In a robot soldering head, a spring lifts the iron when the air fails. We need the piece that joins the air slide's moving end plate to the spring's guide pin.

Datum: the tip's axis at the iron box's underside; x points away from the box, z up.
- End plate: underside at z = 20, x from −11 to 9, y ±16; M3 threads at x = −5, y = ±9.
- Guide pin: foot on z = 20 at x = 27, y = 9, tapped M4. It pulls up with at most 17 N.
- Fixed slide carrier: from x = 11 on, its underside is at z = 21 when the iron is up.
- Iron's foot: fills the space below z = 14.5, out to x = 12.
- Wire feeder: comes close at full stroke. Past x = 20 keep the piece above z = 16.5, with only a low screw head below it, and end before x = 32.5.

60 a year.

The space under the end plate is only 5.5 mm high, so this is a flat piece 5 mm thick with nothing standing out below. Both M3 heads sink 3.2 mm into it, which leaves 1.8 mm of metal under them.

An ear reaches sideways to the pin. It is 13 mm wide and ends 4.5 mm beyond the pin's axis, to stay clear of the feeder. From x = 20 it is stepped down to 3 mm, which also raises the head of the pin's screw by 2 mm.

Strength doesn't decide the thickness. At the step, 17 N × 7 mm on a 13 × 3 mm section gives about 6 MPa.

At 60 a year it is milled from 6061-T6 flat bar in two set-ups and anodised. The ear's corners have 4.2 mm radii, so an 8 mm cutter forms the inner one.

CAD program (CadQuery, mm):

```python
"""Spring tab. Under the slide's end plate; it carries the guide pin."""

import cadquery as cq

CLEAR = {2: 2.4, 2.5: 2.9, 3: 3.4, 4: 4.5, 5: 5.5, 6: 6.6}
SINK = {2.5: 5, 3: 6.5, 4: 8, 5: 9.5}
SUNK = {2.5: 2.7, 3: 3.2, 4: 4.4, 5: 5.5}  # depth of a counterbore
LIGHT = dict(z=20, width=32, thick=22, end_holes=[(6, -9), (6, 9)])  # the iron's
TAB_T = 5
LUG_HALF = 7
EAR_T, EAR_END = 3, 4.5  # the iron's tab round its pin: at full stroke, ear and screw clear the steepest feeder
PIN_AT = (27, 9)
BOX_RIGHT = -11
PLATE_LEFT = BOX_RIGHT + LIGHT["thick"]

left, right, half = BOX_RIGHT + 0.5, PLATE_LEFT - 2, LIGHT["width"] / 2
ear, end = PIN_AT[1] - LUG_HALF + 1, PIN_AT[0] + EAR_END
bottom = LIGHT["z"] - TAB_T
top = cq.Workplane("XY", origin=(0, 0, LIGHT["z"]))
underside = cq.Workplane(cq.Plane(origin=(0, 0, bottom), xDir=(1, 0, 0), normal=(0, 0, -1)))

tab = (
    top.polyline([(left, -half), (right, -half), (right, ear), (end, ear), (end, half), (left, half)])
    .close()
    .extrude(-TAB_T)
    .edges("|Z")
    .edges(cq.selectors.BoxSelector((right - 1, ear - 1, bottom), (end + 1, half + 1, LIGHT["z"])))
    .fillet(4.2)
)
tab = tab.cut(
    cq.Workplane("XY", origin=(PIN_AT[0] - LUG_HALF, ear, bottom))
    .box(end - PIN_AT[0] + LUG_HALF, half - ear, TAB_T - EAR_T, centered=False)
)
tab = (
    tab.copyWorkplane(underside)
    .pushPoints([(BOX_RIGHT + x, -y) for x, y in LIGHT["end_holes"]])
    .cboreHole(CLEAR[3], SINK[3], SUNK[3])
    .copyWorkplane(top)
    .pushPoints([PIN_AT])
    .hole(CLEAR[4])
)

result = tab
```
